Floor of the fixed head of a rotating excavator tool, which hangs from it by a slewing ring. 150 a year.

Positions in mm from the ring's axis:
- Ring, below: 660 outside, 564 inside, 36 M16 bolts on a 620 circle, the first at 5°. The bolts reach 21 past its face.
- Motor, on top, at (−177, 0): 125 pilot, four M12 screws on a 113 square, reaching 25 in.
- Rotary union, 180 across, pushed up through the centre and sealed by its own O-ring.
- Gear teeth, below, to be greased at (55, 222) and (−55, −222) through M10 × 1 nipples.
- Welded on top: side walls from y = ±160 to ±175, with ribs out to y = ±281 at x = ±88 and ±270 at x = ±203; end walls from x = ±317 to ±332, 456 wide; two blocks, 85 × 60, at (0, ±128).

It carries the tool below and 3 kN·m of turning moment. Stay within 750 × 750.

The ring needs a flat seat, and welding walls and ribs to a plate pulls it out of flat. I therefore take 30 mm S355 plate, cut it to shape, weld the head, and then mill a seat 3 mm deep into the underside. The 27 mm left gives the ring bolts their full 21 mm of thread, so no nuts are needed inside the head. The motor's four M12 screws are threaded into the plate too.

The outline is 700 mm long. At its sides it bulges to a 335 mm radius about the axis, 5 mm outside the ring, and from there it runs straight to ends 456 mm wide, the end walls' width. This covers the ring and gives every rib a footing.

The central hole is 182 mm, 1 mm clear of the union all round, and the O-ring bridges that. A 3 mm lead-in at 30° on the underside keeps the hole's edge from cutting the ring as the union goes up. Two holes, threaded M10 × 1 at the top, go right through over the gear teeth.

The model, in FreeCAD:

```python
"""Head base."""

import FreeCAD as App
import Part
from FreeCAD import Vector
from math import cos, radians, sin, tan

NIPPLE = (10, 1, 10)
BASE_T = 30
HEAD_X = 350
BASE_Y = 228
BASE_R = 335
RING_OD = 660
RACE_D = 564
SEAT_DEPTH = 3
OUTER_PCD = 620
MODULE = 6
PINION_TEETH = 17
RING_TEETH = 76
MOTOR_X = -MODULE * (RING_TEETH - PINION_TEETH) / 2
MOTOR_PILOT = 125
MOTOR_BOLTS = 113
GEAR_NIPPLE = (55, 222)
BASE_SEAT = (RACE_D - 2, RING_OD + 2)
STATOR_HOLE = 182


def grid(size):
    return [(i * size[0] / 2, j * size[1] / 2) for i in (-1, 1) for j in (-1, 1)]


def circle(d, angles):
    return [(d / 2 * cos(radians(a)), d / 2 * sin(radians(a))) for a in angles]


def mirrored(half):
    return half + [(x, -y) for x, y in reversed(half)]


OUTER_HOLES = circle(OUTER_PCD, range(5, 360, 10))
MOTOR_HOLES = [(MOTOR_X + x, y) for x, y in grid((MOTOR_BOLTS, MOTOR_BOLTS))]
GEAR_NIPPLES = [GEAR_NIPPLE, (-GEAR_NIPPLE[0], -GEAR_NIPPLE[1])]  # over the slewing ring's teeth
STATOR_LEAD_IN = 3  # deep, at 30 degrees

corners = mirrored([(HEAD_X, BASE_Y), (0, BASE_R + 22), (-HEAD_X, BASE_Y)])
outline = Part.makePolygon([Vector(x, y, 0) for x, y in corners + corners[:1]])
part = Part.Face(outline).extrude(Vector(0, 0, BASE_T))
part = part.makeFillet(BASE_R, [e for e in part.Edges if all(abs(v.X) < 1e-6 for v in e.Vertexes)])

for holes, d in (([(0, 0)], STATOR_HOLE), ([(MOTOR_X, 0)], MOTOR_PILOT), (OUTER_HOLES, 16), (MOTOR_HOLES, 12)):
    part = part.cut([Part.makeCylinder(d / 2, BASE_T, Vector(x, y, 0)) for x, y in holes])

bore, outside = BASE_SEAT
part = part.cut(Part.makeCylinder(outside / 2, SEAT_DEPTH).cut(Part.makeCylinder(bore / 2, SEAT_DEPTH)))

lead_in = Part.makeCone(STATOR_HOLE / 2 + STATOR_LEAD_IN * tan(radians(30)), STATOR_HOLE / 2, STATOR_LEAD_IN)
part = part.cut(lead_in)

# A thread from the top, over its tap drill
d, pitch, length = NIPPLE
for x, y in GEAR_NIPPLES:
    part = part.cut(Part.makeCylinder((d - pitch) / 2, BASE_T, Vector(x, y, 0)))
    part = part.cut(Part.makeCylinder(d / 2, length, Vector(x, y, BASE_T - length)))

result = part
Part.show(result)
```
